- Joins a cargo drone's fuselage to its removable tail, and houses the emergency stop button.
- Datum: the front joint, on the centre line; distances run aft, heights from the ground.
- Front joint: fuselage skin 1.4 mm thick, about 205 mm wide, 337 to 639 mm high. Each flank has a small screw hole 6 mm ahead of the joint, at 382 mm.
- Rear joint at 585 mm: 73 mm wide, 498 to 602 mm high. The tail has a plug 40 mm long with four M4 threads, 11 mm ahead of the joint, at 526 and 576 mm on each side.
- Stop button: 16 mm thread, 26 mm head, its outer edge rounded 4 mm, standing 12 mm off its panel; starboard flank, 450 mm aft, 520 mm high. It must not catch or be knocked.
- Tail load: 100 N up, down or sideways, 90 mm behind the rear joint.
- Leads to the tail pass inside. Rain.
- 30 a year.

This is a curved, closed tube with a different joint at each end and a well in its side. Forming it would take two halves and a glued seam, so I sinter it whole in PA12.

The load is small: at the button's well 100 N × 225 mm = 22.5 N·m, a few MPa. Handling sets the 1.6 mm wall, and two inner ring ribs stop the flat flanks from giving.

In front a 12 mm spigot slips under the fuselage skin for bonding. Two small bosses take tapping screws, which hold it while the glue sets. At the rear the wall grows to 3.4 mm round the plug's socket, because the tail comes off there. Flat seats, 1 mm deep, let the four M4 heads bear squarely on about 2.8 mm of nylon, as the wall is 3.8 mm thick at the screws.

The button sits at the bottom of a 32 mm well, on a 3 mm panel 18 mm from the centre line. The well is about 19 mm deep at its middle but only 11 mm at its lower lip, where the flank curves in. With the panel 4 mm further out, the lower edge of the 12 mm head would stand about 1 mm proud of the skin and could be knocked. At this depth the whole head lies at least 2.5 mm below the line of the skin, a straight edge laid across the well clears it by about 1 mm, and a finger still reaches it.

CAD program (CadQuery, mm):

```python
"""Tail cone, on the aircraft's datum: X points forward, Y to port, Z up from the ground. The front joint is at x = -1000."""

import math
import cadquery as cq

HULL = [(677, 0, 382, 382, 382, 2, 2), (655, 44, 336, 430, 383, 2, 2.1), (615, 76, 303, 480, 386, 2.05, 2.3), (555, 108, 279, 538, 394, 2.1, 2.5),
        (475, 139, 260, 594, 406, 2.2, 2.7), (375, 167, 246, 646, 422, 2.3, 2.9), (258, 189, 237, 687, 442, 2.5, 3.1), (120, 202, 231, 711, 460, 2.8, 3.2),
        (10, 205, 230, 716, 468, 3, 3.2), (-140, 205, 230, 700, 470, 3.3, 3.2), (-320, 205, 230, 700, 470, 3.3, 3.2), (-460, 198, 239, 699, 474, 3.1, 3.1),
        (-620, 180, 252, 687, 484, 2.8, 2.9), (-790, 149, 276, 666, 498, 2.6, 2.6), (-950, 114, 319, 645, 514, 2.4, 2.3), (-1060, 89, 359, 631, 524, 2.3, 2.2),
        (-1165, 68, 402, 618, 533, 2.3, 2.2), (-1280, 52, 449, 609, 542, 2.3, 2.2), (-1400, 43, 482, 605, 548, 2.3, 2.3), (-1500, 39, 495, 603, 550, 2.3, 2.4),
        (-1600, 36, 498, 602, 550, 2.3, 2.6), (-1720, 29, 499, 592, 546, 2.3, 2.6), (-1830, 19, 505, 578, 544, 2.2, 2.3), (-1890, 14, 525, 569, 546, 2.1, 2.1),
        (-1944, 11, 533, 560, 546, 2, 2)]
HULL_WALL = 1.4
CONE_WALL = 1.6
HULL_DRAFT = 2  # degrees by which crown and keel slope away from the centre line
BOND = 0.15
SPLIT = 0.09
CONE_X, TAIL_X, SPIGOT = -1000, -1585, 12
CONE_SCREW = (CONE_X + 6, 382)
TAIL_PLUG = 40
TAIL_SOCKET_WALL = 3.4
STOP_AT, STOP_WELL, STOP_THREAD, STOP_PANEL = (-1450, -18, 520), 32, 16, 3  # in the tail cone's starboard flank, 480 from the nearest rotor's disc; so deep that the lower edge of the head is sunk too
TAIL_SCREW_X = -1574
TAIL_SCREW_ZS = (576, 526)
Y = cq.Vector(0, 1, 0)
SIDES = (1, -1)  # port, starboard
CLEAR = {3: 3.4, 4: 4.5, 5: 5.5, 6: 6.6}


def spaced(first, last, steps):
    return [first + (last - first) * k / steps for k in range(steps + 1)]


def bisect(values, at):
    """How many of the rising values lie at or below a place."""
    return sum(v <= at for v in values)


def running(lengths):
    """The length run at each point, from 0."""
    run = [0]
    for length in lengths:
        run.append(run[-1] + length)
    return run


def blend(knots, rows, at):
    """The row at a place between the given ones, on curves that never overshoot them."""
    k = min(max(bisect(knots, at) - 1, 0), len(knots) - 2)
    rate = lambda i: [(b - a) / (knots[i + 1] - knots[i]) for a, b in zip(rows[i], rows[i + 1])]
    slope = lambda i: [2 * p * q / (p + q) if p * q > 0 else 0 for p, q in zip(rate(max(i - 1, 0)), rate(min(i, len(knots) - 2)))]
    h = knots[k + 1] - knots[k]
    t = (at - knots[k]) / h
    return [(1 + 2 * t) * (1 - t) ** 2 * a + t * (1 - t) ** 2 * h * p + t * t * (3 - 2 * t) * b + t * t * (t - 1) * h * q
            for a, b, p, q in zip(rows[k], rows[k + 1], slope(k), slope(k + 1))]


def along(rows, x):
    """A measure of length that runs faster toward a round end."""
    front = math.sqrt(max(rows[0][0] - x, 0)) if rows[0][1] == 0 else -x
    return front - (math.sqrt(max(x - rows[-1][0], 0)) if rows[-1][1] == 0 else 0)


def row_at(rows, x, wall=0.0, square=False):
    """The section of a body at x, taken in by wall. With square, it moves along the body as the skin's normal does."""
    knots = [along(rows, r[0]) for r in rows]
    ahead, here, behind = (blend(knots, [r[1:] for r in rows], along(rows, x + d)) for d in (0.02, 0, -0.02))
    slopes = [way * (a - b) / 0.04 for a, b, way in zip(ahead, behind, (1, -1, 1))]
    shift = wall * math.sin(math.atan(slopes[0])) * square
    return (x + shift, *(v + way * (s * shift - wall * math.hypot(1, s)) for v, s, way in zip(here, slopes, (1, -1, 1))), *here[3:])


def outline(row, draft=0.0, count=16):
    """Points (y, z) on the port half of a section, at even steps from keel to crown."""
    _, half, low, high, mid, above, below = row
    fine = []
    for k in range(401):
        n, rise = (below, low - mid) if k < 200 else (above, high - mid)
        y = half * math.sin(math.pi * k / 400) ** (2 / n) if k < 400 else 0
        fine.append((y, mid + (rise - math.copysign(y * math.tan(math.radians(draft)), rise)) * (abs(math.cos(math.pi * k / 400)) ** (2 / n) if k != 200 else 0)))
    run = running(math.dist(a, b) for a, b in zip(fine, fine[1:]))
    spots = [(bisect(run, s) - 1, s) for s in spaced(0, run[-1], count)[1:-1]]
    return [fine[0], *(tuple(a + (b - a) * (s - run[i]) / (run[i + 1] - run[i]) for a, b in zip(fine[i], fine[i + 1])) for i, s in spots), fine[-1]]


def section(row, draft=0.0, count=16):
    points, lean, edges = outline(row, draft, count), math.radians(draft), []
    for side in SIDES:
        ways = [cq.Vector(0, way * side * math.cos(lean), math.sin(lean)) * math.dist(*points[:2]) for way in (1, -1)]
        edges.append(cq.Edge.makeSpline([cq.Vector(row[0], side * y, z) for y, z in points], ways, parameters=list(range(count + 1)), scale=False))
    return cq.Wire.assembleEdges(edges)


def body(rows, front, rear, wall=0.0, steps=24, draft=0.0, count=10):
    """A smooth solid through the rows from front to rear; with wall, the room inside it."""
    fine = [front + (rear - front) * (1 - math.cos(t)) / 2 for t in spaced(0, math.pi, 200)]
    halves = [row_at(rows, x)[1] for x in fine]
    run = running(math.hypot(b - a, 2.5 * (v - u)) for a, b, u, v in zip(fine, fine[1:], halves, halves[1:]))
    places = [blend(run, [[x] for x in fine], s)[0] for s in spaced(0, run[-1], steps)]
    return cq.Workplane(obj=cq.Solid.makeLoft([section(row_at(rows, x, wall, square=rows[0][1] == 0), draft, count) for x in places]))


def sleeve(rows, front, rear, wall, draft=0.0, count=10):
    """A short, straight-sided length of a body."""
    return cq.Workplane(obj=cq.Solid.makeLoft([section(row_at(rows, x, wall), draft, count) for x in (front, rear)], True))


def rod(at, way, d, length):
    return cq.Workplane(cq.Plane(at, normal=way)).circle(d / 2).extrude(length)


def hull_half_width(x, z):
    points = outline(row_at(HULL, x), HULL_DRAFT, 64)
    return blend([p[1] for p in points], [p[:1] for p in points], z)[0] if points[0][1] < z < points[-1][1] else 0


def on_flank(x, z, side):
    """A point on the outside of the flank, and the way out of the skin there."""
    y, ahead, above = (hull_half_width(x + u, z + v) for u, v in ((0, 0), (0.5, 0), (0, 0.5)))
    return cq.Vector(x, side * y, z), cq.Vector(y - ahead, side * 0.5, y - above).normalized()


def tail_screws():
    """Where each screw's head bears on the tail cone, and the way that it faces."""
    places = []
    for side in SIDES:
        for z in TAIL_SCREW_ZS:
            y, above = (hull_half_width(TAIL_SCREW_X, z + d) for d in (0, 0.5))
            out = cq.Vector(0, side * 0.5, y - above).normalized()
            places.append((cq.Vector(TAIL_SCREW_X, side * y, z) - out, out))
    return places


def tail_plug(wall, start, end):
    """The section at the tail's joint, taken in by wall and drawn out along X."""
    joint = section(row_at(HULL, TAIL_X, wall), HULL_DRAFT, 12)
    return cq.Workplane(obj=cq.Solid.makeLoft([joint.moved(cq.Location(cq.Vector(x, 0, 0))) for x in (start, end)], True))


lap, stop = HULL_WALL + BOND, cq.Vector(*STOP_AT)

room = body(HULL, CONE_X - 2, TAIL_X + TAIL_PLUG + 2, wall=CONE_WALL, steps=16, draft=HULL_DRAFT, count=12)
for x in (-1160, -1340):
    room = room.cut(cq.Workplane(origin=(x, -120, 300)).box(1.5, 240, 360, centered=False))
room = room.cut(rod(stop + Y * STOP_PANEL, -Y, STOP_WELL + 3, 30))

part = (
    body(HULL, CONE_X - SPLIT, TAIL_X + SPLIT, steps=16, draft=HULL_DRAFT, count=12)
    .union(sleeve(HULL, CONE_X + SPIGOT, CONE_X - 3, lap + 0.1, HULL_DRAFT, 12))
    .cut(room)
)
for x in (-1160, -1340):
    part = part.cut(sleeve(HULL, x + 4, x - 3, 10, count=12))  # ring ribs
part = (
    part.cut(sleeve(HULL, CONE_X + SPIGOT + 1, CONE_X - 6, lap + 2, HULL_DRAFT, 12))
    .cut(tail_plug(TAIL_SOCKET_WALL, -1, TAIL_PLUG + 4))
    .cut(rod(stop, -Y, STOP_WELL, 30))
    .cut(rod(stop, Y, STOP_THREAD + 0.3, STOP_PANEL + 1))
)
for side in SIDES:
    at, out = on_flank(*CONE_SCREW, side)
    part = part.union(rod(at - out * (lap + 1), -out, 6, 4)).cut(rod(at, -out, 1.7, 8))
for at, out in tail_screws():
    part = part.cut(rod(at, out, 8.2, 4)).cut(rod(at + out, -out, CLEAR[4], 6))

result = part
```
